- Holds a pipette's setting screw. It slides with the thumb stroke but must not turn, and its top face is the stroke's upper stop.
- Datum: the underside of the handle's partition, on the screw's axis. The partition has a 7.2 mm hole.
- Two ribs in the handle, opposite each other, are 2 mm wide at the datum, with inner edges 5.2 mm from the axis. They run 20 mm down and taper by 0.6° a side.
- The handle's bore leaves a radius of 7.3 mm at its tightest.
- Screw: M4 × 0.35. Its two stop faces are 15.75 mm apart, and the nut between them must allow 25 turns.
- Stroke 11.75 mm. A spring holds the nut up with 3 to 5 N; torque is up to 30 N mm.
- 50,000 a year, indoors and dry.

The screw's stops settle the height: 25 turns are 8.75 mm, so the nut is 15.75 - 8.75 = 7 mm high. Brass C360 takes a fine thread cleanly and runs well on a steel screw, so I turn the nut from bar.

Only the upper 2.5 mm needs to be wide. That disc is 14.4 mm across and bears on the partition around its hole. Below it a 7.4 mm hub carries the rest of the thread.

Two slots 2.2 mm wide fit over the ribs with 0.1 mm a side at the top, where the screw is set. At about 6.2 mm from the axis, 30 N mm puts 2.4 N on each rib. The slots' round ends stop 4.0 mm from the axis, just outside the hub, so the cutter passes through the disc alone. After 11.75 mm of stroke the disc's lower face is 14.25 mm down, still well on the 20 mm ribs.

The disc's edge has a 0.3 mm chamfer at the top.

The part in build123d (millimetres):

```python
"""Volume nut, upright. z = 0 is the hub's lower end; the top face, at z = 7, stops against the partition (the datum)."""

from build123d import *

PLAY = 0.2
SCREW_D = 4
RIB_R = 5.2
RIB_T = 2
NUT_H, NUT_R, NUT_HUB_R, NUT_DISC = 7, 7.2, 3.7, 2.5
NUT_SLOT_W, NUT_SLOT_R = RIB_T + PLAY, RIB_R - 0.1
EDGE = 0.3


def profile(*points):
    """A face in the XZ plane, to be revolved or extruded."""
    return Face(Wire.make_polygon([(x, 0, z) for x, z in points]))


disc = NUT_H - NUT_DISC
with BuildPart() as nut:
    revolve(profile((0, 0), (NUT_HUB_R, 0), (NUT_HUB_R, disc), (NUT_R, disc), (NUT_R, NUT_H - EDGE), (NUT_R - EDGE, NUT_H), (0, NUT_H)), Axis.Z)
    Hole(SCREW_D / 2)
    with BuildSketch():  # slots for the handle's ribs
        with PolarLocations(NUT_R, 2, start_angle=90):
            SlotCenterToCenter(2 * (NUT_R - NUT_SLOT_R), NUT_SLOT_W)
    extrude(amount=NUT_H, mode=Mode.SUBTRACT)

result = nut.part
```
